Each wing of the drone carries two battery packs, each 200 x 64 x 77 mm and 2 kg, lying fore and aft side by side on 4 mm rubber mats near their ends. Design the tray under them: 200 a year, the same for left and right.

It hangs between two ribs 140.5 mm apart. Both have M3 screw points at ±48 and ±88 mm fore and aft; the middle of that row is the datum. A bearing flange, 47 mm across, stands 4.2 mm out of the inboard rib with its screw heads, at the datum's height.

A fairing hangs below from M3 screws, its spacers touching 11.5 mm under the datum. Its points, with the nose negative, are (0, -13.1), (59.9 inboard, -29.2) and (±63, -112.5). Straps hold the packs down, but not endways. Flight load is 2 g.

Two packs at 2 g press with 78 N, and eight screws share it at about 10 N each. One folded sheet can be floor, flanges and end stops together, so I laser-cut 1.5 mm 5052, which bends well, and fold it.

Four side flanges, each 68 mm long, reach the ribs. They lie beside the mats, so the load goes into the ribs close to where it lands. Between them the floor's edge is cut back to 7 mm from the rib, clear of the bearing flange. The folded ends stand 204 mm apart inside, 2 mm beyond each end of a pack.

Two large windows lighten the floor and leave a strip across it for the fairing's two rear screws. Two tabs reach forward beside the narrower front stop for the foremost screws. The fairing needs four nuts on either hand; I cut five holes, the inboard one mirrored, so one tray fits both sides.

CAD program (CadQuery, mm):

```python
"""Battery tray. The packs lie on a mat at each end, where the folded edges carry them to the ribs.
The origin lies midway between the ribs on the floor's underside, 11.5 under the brief's datum; the nose is at -y. The pod is the fairing."""

import math
import cadquery as cq

SIDES = (-1, 1)
CORNERS = [(sx, sy) for sy in SIDES for sx in SIDES]
M3_CLEAR = 3.4
CLINCH_HOLE = 4.2
RIB_T, BAY_X, OUTER_X = 1.5, 196, 338
TRAY_Z = -38
TRAY_Y = 102
TRAY_SCREW_Y = (-88, -48, 48, 88)
TRAY_SCREW_Z = -28
PACK_TRAY_T, TRAY_STOPS = 1.5, (110, 126)  # the front stop stands between the pod's tabs
POD_Y = -110
POD_TURN = 15
POD_GAP = 2
POD_EARS = [(-31, 92), (31, 92)]
POD_TAB = (63, -112.5)
POD_TAB_W = 10


def flange(fold, t):
    """A flange with its bend. A fold is x, y, heading and length at the floor's edge; the inside radius is t."""
    x, y, heading, length = fold
    c = math.sqrt(0.5)
    return (
        cq.Workplane("XZ")
        .moveTo(0, 0)
        .threePointArc((2 * t * c, 2 * t * (1 - c)), (2 * t, 2 * t))
        .lineTo(2 * t, 2 * t + 15)
        .lineTo(t, 2 * t + 15)
        .lineTo(t, 2 * t)
        .threePointArc((t * c, t * (2 - c)), (0, t))
        .close()
        .extrude(length / 2, both=True)
        .edges(">Z and |X")
        .fillet(4)
        .rotate((0, 0, 0), (0, 0, 1), heading)
        .translate((x, y, 0))
    )


TRAY_X = (BAY_X + RIB_T + OUTER_X) / 2
TRAY_HALF = (OUTER_X - BAY_X - RIB_T) / 2 - 2 * PACK_TRAY_T
TRAY_FOLDS = [
    *((0, s * (TRAY_Y - PACK_TRAY_T), s * 90, stop) for s, stop in zip(SIDES, TRAY_STOPS)),
    *((sx * TRAY_HALF, sy * 63, 90 - sx * 90, 68) for sx, sy in CORNERS),
]
turn = math.radians(POD_TURN)
POD_AT = (TRAY_X + POD_EARS[0][0] * math.cos(turn) + POD_EARS[0][1] * math.sin(turn), POD_Y)
POD_TABS = [(s * POD_TAB[0], POD_TAB[1]) for s in SIDES]


def pod_place(side):
    return (
        cq.Location((side * POD_AT[0], POD_AT[1], TRAY_Z - PACK_TRAY_T - POD_GAP))
        * cq.Location((0, 0, 0), (0, 0, 1), side * POD_TURN)
        * cq.Location((0, 0, 0), (0, 1, 0), 180)
    )


def pod_screws(side):
    ears = [(pod_place(side) * cq.Location((x, y, 0))).toTuple()[0][:2] for x, y in POD_EARS]
    return [*ears, *((side * TRAY_X + x, y) for x, y in POD_TABS)]


t, (_, middle, _, length) = PACK_TRAY_T, TRAY_FOLDS[-1]

tray = cq.Workplane("XY").rect(2 * TRAY_HALF, 2 * middle + length).extrude(t)
for s, stop in zip(SIDES, TRAY_STOPS):
    tray = tray.union(cq.Workplane("XY").center(0, s * (TRAY_Y - t) / 2).rect(stop, TRAY_Y - t).extrude(t))
for s, tab in zip(SIDES, POD_TABS):
    x, y = s * (TRAY_HALF - POD_TAB_W / 2), t - TRAY_Y
    dx, dy = tab[0] - x, tab[1] - y
    tray = tray.union(
        cq.Workplane("XY")
        .center(x, y)
        .slot2D(2 * math.hypot(dx, dy) + POD_TAB_W, POD_TAB_W, math.degrees(math.atan2(dy, dx)))
        .extrude(t)
    )

# round the bearing flange
tray = tray.cut(
    cq.Workplane("XY")
    .rarray(2 * TRAY_HALF, 1, 2, 1)
    .rect(8, 2 * middle - length)
    .extrude(t)
    .edges("|Z")
    .fillet(3.5)
)
for y, window in ((-57, 36), (35, 80)):
    tray = tray.cut(cq.Workplane("XY").center(0, y).rect(108, window).extrude(t).edges("|Z").fillet(14))

clinches = {(round(x - s * TRAY_X, 3), round(y, 3)) for s in SIDES for x, y in pod_screws(s)}
tray = tray.cut(cq.Workplane("XY").pushPoints(sorted(clinches)).circle(CLINCH_HOLE / 2).extrude(t))

for fold in TRAY_FOLDS:
    tray = tray.union(flange(fold, t))

tray = tray.cut(
    cq.Workplane("YZ")
    .pushPoints([(y, TRAY_SCREW_Z - TRAY_Z + t) for y in TRAY_SCREW_Y])
    .circle(M3_CLEAR / 2)
    .extrude(2 * TRAY_HALF, both=True)
)

result = tray
```
